The robot's lid, which guests touch and spill drinks on. Datum: body axis, x right, y forward, z from the floor.

- Deck beneath: z 956. Skin radius 225.
- You meet the side shells at z 968 at y 0, falling 9 degrees forward, the doors at 952 and the 70 wide rear strip at 896.
- Touch screen: 235 x 150, 217 x 136 visible, glass centred at (0, 104, 1027), tilted 12 degrees forward; foam seals it.
- Button plate: top at 1018.6, buttons at (±42, -128), M4 nuts at (±72, -110) and (±72, -146); foam seals it at 1.4 thick.
- M4 pillars: (±135, 148), top 1006.
- Stop button: 16 thread, 30 head, upright at (148, 113), struck with 300 N.
- Speakers: (±148, -62), holes 42 square; a waterproof membrane, 52 across, is glued under each grille.
- Camera: 90 x 25, looks forward and 15 degrees down; the middle of its front is at (0, 212, 972.5).

1,000 yearly.

I choose PC-ABS, 3 mm thick, because a 300 N palm lands on this part and plain ABS is less tough. The top is flat at 1,050 behind and falls 12 degrees in front, parallel to the screen, which shows through a window of about 218 x 137 mm.

The two push buttons sit in a sunk well, 166 x 70 mm, out of the way of a leaning arm. Four pips, 1.4 mm high, set the foam's squeeze there.

The stop button gets a level pocket, 43 mm wide, so its head stands 16 mm proud of the slope and is easy to strike. The pillar 37 mm away takes most of the blow; this is to be tested.

Six screws hold the cover: four in the well and two in sunk pockets on the pillars. Their 4.5 mm holes lie outside the foam, and a spilt drink would creep in under bare heads. So each head gets a silicone sealing washer, 1 mm thick and 9 mm wide, which fits the 10 mm pockets. With the washer and the 3 mm wall under its head, an M4 x 10 screw still reaches 6 mm into a pillar. Eight thin fins reach down to the deck, and six of them stand about 1 mm inside the shells' top edges: they stop a push there, but don't centre the shells. The speakers hang from 7 mm bosses under slotted grilles.

The mould opens up and down. Only the camera's 94 x 32 mm window needs a slide.

The model, in build123d:

```python
"""Head cover."""

import math
from functools import cache
from build123d import *

BODY_R = 225
WALL = 3  # all large mouldings
INNER_R = BODY_R - WALL
HEIGHT = 1050
SEAM = 0.8  # gap between two covers
STRIP_W, STRIP_TOP = 70, 896
EDGE_Z, EDGE_FALL, EDGE_CORNER = 968, 9, 20  # white edge: height at the side, fall toward the front, corner at the tongue
BROW_Z, CROWN_R, CROWN_EDGE = 1010, 213, 5  # the black rim leans in above the brow
HEAD_DRAFT = 0.01  # below the brow the head widens toward its rim
DOOR_TOP = 952
CREASE_Y, TOP_SLOPE = 15, 12  # the top falls forward to carry the screen
CAMERA_WINDOW = (94, 32)
HIGH_WINDOW_Z = 977
DECK_T = 4
TOP_DECK_Z = DOOR_TOP
HEAD_FLOOR = TOP_DECK_Z + DECK_T
SCREEN_DOWN = 92
SCREEN_WINDOW = (219, 135)
GASKET_GAP = 1.4
WELL_Y, WELL_SIZE, WELL_OPENING, WELL_SCREW, PANEL_Z = -128, (166, 70), (126, 48), (72, 18), 1020
BUTTON_HOLE = 16.2
PANEL_TOP = PANEL_Z - GASKET_GAP
WELL_PIP_D = 8
STOP_AT = (148, 113)
STOP_FLOOR = 1018
STOP_POCKET_D = 43
HEAD_POST_AT, HEAD_POST_H, HEAD_POCKET_D = (135, 148), 50, 10  # hold the front of the cover down on the screen's gasket; each pocket takes a sealing washer 9 wide
SPEAKER_AT = (148, -62)
SPEAKER_BOSS_H = 7
GRILLE_SLOT = 2.4
GRILLE_PITCH = 6
HEAD_RIB_ANGLES = (12, 62, 118, 168, 205, 255, 285, 335)
CLEAR = {3: 3.4, 4: 4.5, 5: 5.5, 6: 6.6}
TAPPING_PILOT = 2.3
SPEAKER_PITCH = 42  # between the screw holes, both ways
UP = (Align.CENTER, Align.CENTER, Align.MIN)
DOWN = (Align.CENTER, Align.CENTER, Align.MAX)
FROM_CORNER = (Align.MIN, Align.MIN)


def polar(r, angle, about=(0, 0)):
    return about[0] + r * math.cos(math.radians(angle)), about[1] + r * math.sin(math.radians(angle))


def pairs(*points):
    """Each point on the right and on the left."""
    return [(side * x, y) for x, y in points for side in (1, -1)]


def fours(point, about=(0, 0)):
    return [(about[0] + sx * point[0], about[1] + sy * point[1]) for sy in (1, -1) for sx in (1, -1)]


SLOPE = Plane((0, CREASE_Y, HEIGHT)).rotated((-TOP_SLOPE, 0, 0))  # the top's sloping face


def front_window(z):
    """The opening for a depth camera, drafted toward +y."""
    with BuildPart() as window:
        with BuildSketch(Plane((0, 210, z), (1, 0, 0), (0, 1, 0))):
            RectangleRounded(*CAMERA_WINDOW, 8)
        extrude(amount=70, taper=-1)
    return window.part


@cache
def shell_room(gap):
    """What the right shell may fill: all under the falling white edge and beside the rear strip."""
    fall = math.radians(EDGE_FALL)
    with BuildPart() as room:
        with BuildSketch(Plane((0, 0, EDGE_Z + gap), (1, 0, 0), (0, math.cos(fall), -math.sin(fall)))):
            with Locations((STRIP_W / 2 + SEAM - gap, 0)):
                RectangleRounded(400, 850, EDGE_CORNER + gap, align=FROM_CORNER)
        extrude(amount=450, both=True)
        with Locations((200, 200, DOOR_TOP + gap)):
            Box(250, 400, 700, align=DOWN)
    return room.part


@cache
def head_form(wall=0):
    """The head's closed outer body, or the room inside it."""
    lean = (BODY_R - CROWN_R) / (HEIGHT - BROW_Z)
    low = STRIP_TOP - 6 - wall
    with BuildPart() as form:
        with BuildSketch(Plane.XZ.rotated((0, 0, 90))) as half:
            Polygon((0, low), (BODY_R - wall + (BROW_Z - low) * HEAD_DRAFT, low), (BODY_R - wall, BROW_Z), (CROWN_R - wall - 10 * lean, HEIGHT + 10), (0, HEIGHT + 10), align=None)
            fillet(half.vertices().filter_by(lambda v: abs(v.Y - BROW_Z) < 0.1), 25 - wall)
        revolve(axis=Axis.Z)
        with BuildSketch(Plane.YZ) as side:
            crease = CREASE_Y - wall * math.tan(math.radians(TOP_SLOPE / 2))
            Polygon((-300, 0), (300, 0), (300, HEIGHT - wall - (300 - crease) * math.tan(math.radians(TOP_SLOPE))), (crease, HEIGHT - wall), (-300, HEIGHT - wall), align=None)
            fillet(side.vertices().filter_by(lambda v: abs(v.X - crease) < 0.1), 120 - wall)
        extrude(amount=300, both=True, mode=Mode.INTERSECT)
        tops = form.faces().filter_by(lambda f: f.normal_at().Z > 0.9)
        fillet([e for e in tops.edges() if e.geom_type != GeomType.LINE], CROWN_EDGE - wall)
    return form.part


def head_well(wall=0):
    """The pocket that sinks the power and release buttons below the top; with wall, its outside."""
    with BuildPart() as well:
        with BuildSketch(Plane((0, WELL_Y, PANEL_Z + WALL - wall))):
            RectangleRounded(WELL_SIZE[0] + 2 * wall, WELL_SIZE[1] + 2 * wall, 12 + wall)
        extrude(amount=HEIGHT - PANEL_Z + (-1.5 if wall else 5), taper=-4)
    return well.part


def head_pockets(wall=0):
    """The pockets that sink the two front screws and seat the stop button level; with wall, their outside."""
    with BuildPart() as pockets:
        with Locations(*[(x, y, HEAD_FLOOR + HEAD_POST_H + WALL - wall) for x, y in pairs(HEAD_POST_AT)]):
            Cone(HEAD_POCKET_D / 2 + 0.8 * wall, HEAD_POCKET_D / 2 + 0.8 * wall + 1, 30, align=UP)
        with Locations((*STOP_AT, STOP_FLOOR - wall)):
            Cone(STOP_POCKET_D / 2 + 0.8 * wall, STOP_POCKET_D / 2 + 0.8 * wall + 1.5, 30, align=UP)
        if wall:
            add(head_form(WALL / 4), mode=Mode.INTERSECT)
    return pockets.part


@cache
def below_head():
    """All that lies under the head's rim: the shells, the doors and the rear strip."""
    with BuildPart() as below:
        add(shell_room(SEAM))
        mirror(about=Plane.YZ)
        with Locations((0, 200, DOOR_TOP + SEAM)):
            Box(400, 400, 700, align=DOWN)
        with Locations((0, 0, STRIP_TOP + SEAM)):
            Box(600, 600, 600, align=DOWN)
    return below.part


def head_rib(angle):
    """A fin that stands on the top deck; at the sides and the rear it backs the shells' top edges, about 1 mm clear of them."""
    with BuildPart() as rib:
        with BuildSketch(Plane((0, 0, HEAD_FLOOR), polar(1, angle), (0, 0, 1))):
            with Locations((INNER_R - 6.3, 0)):
                Rectangle(10, 1.2)
        extrude(amount=HEIGHT - HEAD_FLOOR, taper=-0.55)
        with BuildSketch(Plane((0, 0, EDGE_Z + 5 - polar(INNER_R, angle)[1] * math.tan(math.radians(EDGE_FALL)) + 12 * (polar(1, angle)[1] > 0.5)), polar(1, angle), (0, 0, 1))):
            with Locations((INNER_R, 0)):
                Rectangle(4, 1.2)
        extrude(amount=HEIGHT - HEAD_FLOOR, taper=-0.55)
        add(head_form(WALL / 2), mode=Mode.INTERSECT)
    return rib.part


@cache
def make_head_cover():
    screen = SLOPE.from_local_coords((0, SCREEN_DOWN, 0))
    bosses = [boss for at in pairs(SPEAKER_AT) for boss in fours((SPEAKER_PITCH / 2, SPEAKER_PITCH / 2), at)]
    with BuildPart() as head:
        add(head_form())
        add(head_form(WALL), mode=Mode.SUBTRACT)
        add(below_head(), mode=Mode.SUBTRACT)
        for hollow in (head_well, head_pockets):
            add(hollow(WALL))
            add(hollow(), mode=Mode.SUBTRACT)
        with Locations(*[(x, y, HEAD_FLOOR + HEAD_POST_H) for x, y in pairs(HEAD_POST_AT)]):
            Cylinder(CLEAR[4] / 2, WALL, align=UP, mode=Mode.SUBTRACT)
        with Locations((*STOP_AT, STOP_FLOOR)):
            Cylinder(BUTTON_HOLE / 2, WALL, align=DOWN, mode=Mode.SUBTRACT)
        for angle in HEAD_RIB_ANGLES:
            add(head_rib(angle))
        with BuildSketch(Plane.XY.offset(PANEL_Z)):
            with Locations((0, WELL_Y)):
                RectangleRounded(*WELL_OPENING, 10)
        extrude(amount=WALL, mode=Mode.SUBTRACT)
        with Locations(*[(x, y, PANEL_TOP) for x, y in fours(WELL_SCREW, (0, WELL_Y))]):
            Cone(WELL_PIP_D / 2 - 0.1, WELL_PIP_D / 2, GASKET_GAP, align=UP)
            Cylinder(CLEAR[4] / 2, GASKET_GAP + WALL, align=UP, mode=Mode.SUBTRACT)
        with BuildSketch(Plane((0, screen.Y, screen.Z - 25))):
            RectangleRounded(*SCREEN_WINDOW, 5)
        extrude(amount=45, taper=0.7, mode=Mode.SUBTRACT)
        add(front_window(HIGH_WINDOW_Z), mode=Mode.SUBTRACT)
        with Locations(*[(*boss, HEIGHT - WALL - SPEAKER_BOSS_H) for boss in bosses]):
            Cone(2.9, 3.1, SPEAKER_BOSS_H + 1, align=UP)
            Cone(TAPPING_PILOT / 2 + 0.04, TAPPING_PILOT / 2 - 0.04, SPEAKER_BOSS_H + 0.5, align=UP, mode=Mode.SUBTRACT)
        with BuildSketch(Plane.XY.offset(HEIGHT)):  # grilles
            for x, y in pairs(SPEAKER_AT):
                for row in range(-3, 4):
                    with Locations((x, y + row * GRILLE_PITCH)):
                        SlotOverall(2 * math.sqrt(22**2 - (row * GRILLE_PITCH) ** 2), GRILLE_SLOT)
        extrude(amount=-WALL, mode=Mode.SUBTRACT)
    return head.part


result = make_head_cover()
```
